- Moving table of a non-magnetic piezo slide; carries 5 N over any top hole; travels ±4 mm. Vacuum, 1.4 to 400 K; baked at 80 °C.
- Datum: centre of the base's underside, at mid travel; x travel.
- Top holes: M1.2 at centre and corners of 7, 14, 21 squares; M1.6 at (±10.5, ±8.5), (±8.5, ±10.5), and 7 and 10.2 out on both centre lines. Screws enter 1.3.
- Base: channel 9.4 wide above z 4, 60° walls to a floor at z 1.2; overload stops, 2 mm half balls at (±7.2, −11.1) and (±7.2, 8.7), top z 7.89; rear ledge from y 10.1 at z 2.8; sensor plate on it to y 10.6 and z 5.8, x −4 to 7; the table's wiper needs 1.2 beyond.
- Two 20×2.8×0.3 friction strips, running faces 0.3 off those walls.
- Preload, 18 N, through a 4.4 mm round plate that stands still, on 1.2×19 rods at y ±1.4, z 3.9; an M1.6 screw 2.8 long clamps each rod from the −x end.
- Fixed spring across the channel: 4 wide, z 4.35–7.6.
- 2 mm stop pin, top z 2.3.
- 300 a year.

One titanium piece forms table, keel and lip, so the running faces stay true to the top. The top is milled and tapped, then the section is wire-eroded along x. The lip bars a wire through the window, so that is die-sunk from the front (−y).

- The table is 1.6 mm thick, enough for screws that enter 1.3 mm.
- The keel is 8.8 mm wide and clears the channel by 0.3 mm. Beds in its slopes set the strips flush.
- The window is 13.4 mm long: the 4.4 mm preload plate and 8 mm of travel leave 0.5 mm at each end, the 4 mm spring 0.7 mm. Its floor lies 0.15 mm below the spring, which therefore catches a lifted table.
- The rods lie in 1.25 mm bores that break into the window floor. The opening is 1.1 mm wide, so a 1.2 mm rod cannot rise out, yet stands 0.3 mm proud.
- A 10 mm slot under the keel meets the pin after 4 mm each way.
- The lip is relieved to a 0.7 mm wall to clear the sensor plate and hold the wiper.
- Two M1.6 holes end in the solid keel, so 0.5 mm holes vent them.
- The M1.6 holes at (±10.5, 8.5) open through the underside and pass over the rear overload stops from 2.5 mm of travel on, where an overloaded corner can sink 0.2 mm further before it is caught. The holes at (±8.5, −10.5) pass over the front stops near 1.3 mm of travel, where it is 0.02 mm. The table cannot close these holes: below a screw that enters 1.3 mm it has 0.3 mm left, too little for a blind tapped hole. The base's designer is therefore asked to replace the four half balls with flat ruby discs, 2 mm across and 1 mm thick, in the same places and with their tops at the same z 7.89: a disc cannot enter a 1.6 mm hole, so it catches the table over the whole travel. The carriage needs no change for them.

The model, in FreeCAD:

```python
"""Carriage."""

import math

import FreeCAD as App
import Part
from FreeCAD import Vector

SIDE, HEIGHT, CORNER_R = 25, 9.5, 1.5
HALF = SIDE / 2
STROKE = 8  # between the hard stops; 6 is rated
GAP = 0.3  # round the keel and the lip
VEE = 60  # slope of the channel's lower walls
POCKET_R = 1.25  # corners of the inner pockets
DRILL_POINT, GUN_POINT = 140, 118  # ends of blind holes
M1_6, M1_2 = (1.6, 0.35), (1.2, 0.25)  # ISO 261 threads: diameter, pitch
CORE_D, SMALL_CORE_D = M1_6[0] - M1_6[1], M1_2[0] - M1_2[1]
BOND = 0.04  # glue line under the strips
CHANNEL_W, KNEE_Z, FLOOR_Z = 9.4, 4, 1.2
LEDGE_Y, LEDGE_Z = 10.1, 2.8
MOUNT_X = 10.5
MOUNT_Y = 8.5
STOP_D = 2
MOUNTS = [(i * MOUNT_X, j * MOUNT_Y) for i in (-1, 1) for j in (-1, 1)]
PLATE_Z, PLATE_CHAMFER, ROOT_R, LIP_R = 7.9, 0.2, 0.5, 0.25
KEEL_Z, LIP_Y, LIP_Z = FLOOR_Z + GAP, LEDGE_Y + GAP, LEDGE_Z + GAP
SQUARES, CROSS = (7, 14, 21), (7, 10.2)  # hole patterns of the top
TAP_DEPTH, SMALL_TAP_DEPTH, CORE_DEPTH = 1.9, 1.5, 2.9  # 16 M1.6 and 13 M1.2; the M1.6 threads run through the plate, so a screw that enters over 1.6 can reach overload stops or spring
VENT_D, VENTED_DEPTH = 0.5, 4.1  # the two holes that end in the keel are vented
WINDOW, WINDOW_R = (-6.7, 4.2, 6.7, 7.85), 0.5  # x0, z0, x1, z1: the spring passes through the keel
STOP_SLOT_W, STOP_SLOT_DEPTH = 2.6, 1
REBATE_L, REBATE_R = 20.2, 2.8  # beds of the friction strips
LIP_RELIEF, LIP_RELIEF_Z = (-8.3, 9, 11.3, 11.8), 6  # room for track and wiper
SMALL_HOLES = [(0, 0)] + [(i * a / 2, j * a / 2) for a in SQUARES for i in (-1, 1) for j in (-1, 1)]
LARGE_HOLES = MOUNTS + [(y, x) for x, y in MOUNTS] + [p for a in CROSS for p in ((a, 0), (0, a), (-a, 0), (0, -a))]
VENTS = [(-CROSS[1], 0), (CROSS[1], 0)]
STRIP_T = 0.3
RAIL_Y, RAIL_Z = 1.4, 3.9  # axes of the rods and of the screws that clamp them
RAIL_L = 19
GRUB_L = 2.8
GRUB_TAP = 2.5


def vee_section(inset, top):
    """Corners (y, z) of the channel, or of the keel that lies an inset within it."""
    wall, floor = CHANNEL_W / 2 - inset, FLOOR_Z + inset
    knee = KNEE_Z + inset * math.tan(math.radians(90 - VEE) / 2)
    toe = wall - (knee - floor) / math.tan(math.radians(VEE))
    return [(-wall, top), (-wall, knee), (-toe, floor), (toe, floor), (wall, knee), (wall, top)]


def rounded_box(low, high, axis, radius):
    """Box between two corners, with the edges along the axis rounded."""
    size = high - low
    box = Part.makeBox(size.x, size.y, size.z, low)
    return box.makeFillet(radius, [e for e in box.Edges if abs(e.tangentAt(e.FirstParameter).dot(axis)) > 0.9])


def slot(length, radius, y, z):
    """Outline of a slot along x; the length is between the centres of its ends."""
    x = length / 2
    a, b = Vector(-x, y - radius, z), Vector(x, y - radius, z)
    c, d = Vector(x, y + radius, z), Vector(-x, y + radius, z)
    return Part.Wire([
        Part.LineSegment(a, b).toShape(),
        Part.Arc(b, Vector(x + radius, y, z), c).toShape(),
        Part.LineSegment(c, d).toShape(),
        Part.Arc(d, Vector(-x - radius, y, z), a).toShape(),
    ])


def edges_at(shape, places):
    """Edges along x whose (y, z) is among the places."""
    return [e for e in shape.Edges
            if any(abs(e.CenterOfMass.y - y) < 1e-4 and abs(e.CenterOfMass.z - z) < 1e-4 for y, z in places)]


def point_length(d, angle=DRILL_POINT):
    """Length of a drill's point."""
    return d / 2 / math.tan(math.radians(angle / 2))


def drilled(d, depth, angle=DRILL_POINT):
    """What a drill takes away below z = 0."""
    point = point_length(d, angle)
    body = Part.makeCylinder(d / 2, depth, Vector(0, 0, -depth))
    tip = Part.makeCone(0, d / 2, point, Vector(0, 0, -depth - point))
    return body.fuse(tip).removeSplitter()


KEEL = vee_section(GAP, PLATE_Z)
REBATE_Y = KEEL[3][0] - (STRIP_T + BOND) / math.cos(math.radians(90 - VEE)) + REBATE_R
RAIL_MOUTHS = [App.Placement(Vector(-HALF, y, RAIL_Z), App.Rotation(Vector(0, 1, 0), -90)) for y in (-RAIL_Y, RAIL_Y)]

small, large = drilled(SMALL_CORE_D, CORE_DEPTH), drilled(CORE_D, CORE_DEPTH)
vented, rail_bore = drilled(CORE_D, VENTED_DEPTH), drilled(CORE_D, GRUB_L + RAIL_L, GUN_POINT)

# plate, keel and lip
section = [(-HALF, HEIGHT), (-HALF, PLATE_Z), *KEEL, (LIP_Y, PLATE_Z), (LIP_Y, LIP_Z),
           (HALF, LIP_Z), (HALF, HEIGHT)]
outline = Part.makePolygon([Vector(-HALF, y, z) for y, z in section + section[:1]])
carriage = Part.Face(outline).extrude(Vector(SIDE, 0, 0))
carriage = carriage.makeFillet(ROOT_R, edges_at(carriage, [KEEL[0], KEEL[-1]]))
carriage = carriage.makeFillet(LIP_R, edges_at(carriage, [(LIP_Y, PLATE_Z)]))
corners = [e for e in carriage.Edges
           if abs(e.CenterOfMass.x) > HALF - 1e-4 and abs(e.CenterOfMass.y) > HALF - 1e-4]
carriage = carriage.makeFillet(CORNER_R, corners)
carriage = carriage.makeChamfer(PLATE_CHAMFER, [e for e in carriage.Edges if e.CenterOfMass.z > HEIGHT - 1e-4])

x0, z0, x1, z1 = WINDOW
reach = CHANNEL_W / 2 + ROOT_R
carriage = carriage.cut(rounded_box(Vector(x0, -reach, z0), Vector(x1, reach, z1), Vector(0, 1, 0), WINDOW_R))

stop_slot = slot(STROKE + STOP_D - STOP_SLOT_W, STOP_SLOT_W / 2, 0, KEEL_Z)
carriage = carriage.cut(Part.Face(stop_slot).extrude(Vector(0, 0, STOP_SLOT_DEPTH)))

rebate_top_r = REBATE_R - KNEE_Z * math.tan(math.radians(90 - VEE))
for y in (-REBATE_Y, REBATE_Y):
    rebate = Part.makeLoft([slot(REBATE_L, REBATE_R, y, KEEL_Z),
                            slot(REBATE_L, rebate_top_r, y, KEEL_Z + KNEE_Z)], True, True)
    carriage = carriage.cut(rebate)

x0, y0, x1, y1 = LIP_RELIEF
carriage = carriage.cut(rounded_box(Vector(x0, y0, 0), Vector(x1, y1, LIP_RELIEF_Z), Vector(0, 0, 1), POCKET_R))

for hole, places in ((small, SMALL_HOLES), (large, LARGE_HOLES), (vented, VENTS)):
    carriage = carriage.cut([hole.translated(Vector(x, y, HEIGHT)) for x, y in places])
carriage = carriage.cut([Part.makeCylinder(VENT_D / 2, HEIGHT, Vector(x, y, 0)) for x, y in VENTS])
for mouth in RAIL_MOUTHS:
    carriage = carriage.cut(rail_bore.transformed(mouth.toMatrix()))
    carriage = carriage.cut(Part.makeCylinder(M1_6[0] / 2, GRUB_TAP, mouth.Base, Vector(1, 0, 0)))
for thread, places, depth in ((M1_2, SMALL_HOLES, SMALL_TAP_DEPTH), (M1_6, LARGE_HOLES, TAP_DEPTH)):
    carriage = carriage.cut([Part.makeCylinder(thread[0] / 2, depth, Vector(x, y, HEIGHT - depth)) for x, y in places])

result = carriage.removeSplitter()
Part.show(result)
```
